This is the fixed body of a rotary vacuum feedthrough. A ring magnet sits inside, and the body must not divert its flux. Datum: wall face, z = 0, lengths in mm toward the air.
- Wall: flat, 40 opening; flange outline 105 x 10, four M8 on 85; O-ring 49.4 x 3.1.
- Turning sleeve: 29.8 diameter through both ends. It carries a circlip reaching 38.6 diameter, from z = 4.
- Sliding bearing outer rings, 47 x 9: from z = 5.5 and z = 48.9. Touch the first only outside 42 diameter.
- Two poles, 46.99 diameter, between them; their O-rings measure 48 before entry.
- Retainer, M52 x 1: seats at z = 61.6, ends at 68.5.

Loads: 810 N toward the wall on the first outer ring; 280 N radial at the second. Inside: 1e-8 mbar, no trapped pockets, 90 °C. Body at most 70 across. 300 a year.

Turned 304 bar is nonmagnetic and puts no weld or casting pore in the vacuum wall.

Bearings and poles share one honed bore of 47.01. It is cut with both shoulders and the thread in one chucking, so they run true to each other. The thread is larger than the bore, so bearings and poles enter from the air side, and a cone starting at 48.5 takes in the O-rings.

The bearing shoulder begins at 43, clear of the circlip, and carries 810 N at about 4 MPa. A relief of 47.4 lets the hone run out; two scallops 1 deep open that pocket to the chamber.

The face groove, 50 inside, 4.1 wide and 2.4 deep, squeezes its O-ring 23%. End opening 31 leaves the sleeve 0.6 all round. The body is 63 across: 8 of wall round the bore and 5.25 at the thread relief.

The part in build123d (millimetres):

```python
"""Housing."""

from build123d import *

EDGE, BREAK = 0.5, 0.3  # large and small chamfers
FLANGE_D, FLANGE_T, FLANGE_EDGE = 105, 10, 1
BOLT_CIRCLE, BOLT_D, BOLTS = 85, 10, 4
BODY_D, BODY_L, BODY_ROOT = 63, 68.5, 1
MOUTH_D = 31  # round the sleeve, at the wall end
FACE_GROOVE_D, FACE_GROOVE_W, FACE_GROOVE_H = 50, 4.1, 2.4  # squeezes it 23%
END_WALL = 3
RECESS_D, RECESS_H = 43, 2.5  # clears inner ring and circlip
THREAD_D = 52
RELIEF_D, RELIEF_W = 52.5, 2  # thread run-out; its floor is the retainer's seat
LEAD_D, LEAD_L = 48.5, 2  # lead-in for the pole O-rings
RUNOUT_D, RUNOUT_W = 47.4, 1.5  # honing relief at the shoulder
SCALLOPS, SCALLOP_D, SCALLOP_H = 2, 25, 1  # in the shoulder, open that relief to the chamber
BEARING_OD = 47
BEARING_W = 9
SEAT_D = BEARING_OD + 0.01  # H6, so that the outer rings slide
SPACER_T = 2
POLE_L = 11
POLE_PLAY = 0.4  # end play of spacers, poles and magnet, so that no bearing load crosses the magnet
MAGNET_L = 8
WAVE_H = 2.2  # as fitted; it is 3.94 high when free, and so preloads both bearings with 90 N
SHIM_T = 1.5
SEAT_Z = END_WALL + RECESS_H
SEAL_L = 2 * SPACER_T + 2 * POLE_L + MAGNET_L + POLE_PLAY
SEAL_FROM = SEAT_Z + BEARING_W
SEAL_TO = SEAL_FROM + SEAL_L
SHIM_Z = SEAL_TO + BEARING_W
RETAINER_Z = SHIM_Z + SHIM_T + WAVE_H


def band(inner_d, outer_d, z, length, mode=Mode.ADD):
    """Half section of a ring, in the open sketch."""
    with Locations((inner_d / 2, z)):
        Rectangle((outer_d - inner_d) / 2, length, align=Align.MIN, mode=mode)


def corners(section, *places):
    """The corners of a half section at these (diameter, z)."""
    return [section.vertices().sort_by_distance((d / 2, z, 0))[0] for d, z in places]


with BuildPart() as housing:
    with BuildSketch(Plane.XZ) as section:
        band(MOUTH_D, FLANGE_D, 0, FLANGE_T)
        band(MOUTH_D, BODY_D, 0, BODY_L)
        band(0, RECESS_D, END_WALL, BODY_L, Mode.SUBTRACT)
        band(0, SEAT_D, SEAT_Z, BODY_L, Mode.SUBTRACT)  # for bearings and poles
        band(0, RUNOUT_D, SEAT_Z, RUNOUT_W, Mode.SUBTRACT)
        band(0, THREAD_D, RETAINER_Z, BODY_L, Mode.SUBTRACT)
        band(0, RELIEF_D, RETAINER_Z, RELIEF_W, Mode.SUBTRACT)
        band(FACE_GROOVE_D, FACE_GROOVE_D + 2 * FACE_GROOVE_W, 0, FACE_GROOVE_H, Mode.SUBTRACT)
        Polygon((SEAT_D / 2, RETAINER_Z - LEAD_L), (LEAD_D / 2, RETAINER_Z), (SEAT_D / 2, RETAINER_Z), align=None, mode=Mode.SUBTRACT)
        chamfer(corners(section, (FLANGE_D, 0), (FLANGE_D, FLANGE_T)), FLANGE_EDGE)
        chamfer(corners(section, (BODY_D, BODY_L)), EDGE)
        chamfer(corners(section, (THREAD_D, BODY_L)), BREAK)
        fillet(corners(section, (BODY_D, FLANGE_T)), BODY_ROOT)
    revolve(axis=Axis.Z)
    with PolarLocations(BOLT_CIRCLE / 2, BOLTS):
        Hole(BOLT_D / 2)
    chamfer(housing.edges(Select.LAST).group_by(Axis.Z)[0], BREAK)
    with BuildSketch(Plane.XY.offset(SEAT_Z)):
        with PolarLocations((BEARING_OD - SCALLOP_D) / 2, SCALLOPS):
            Circle(SCALLOP_D / 2)
    extrude(amount=-SCALLOP_H, mode=Mode.SUBTRACT)

result = housing.part
```
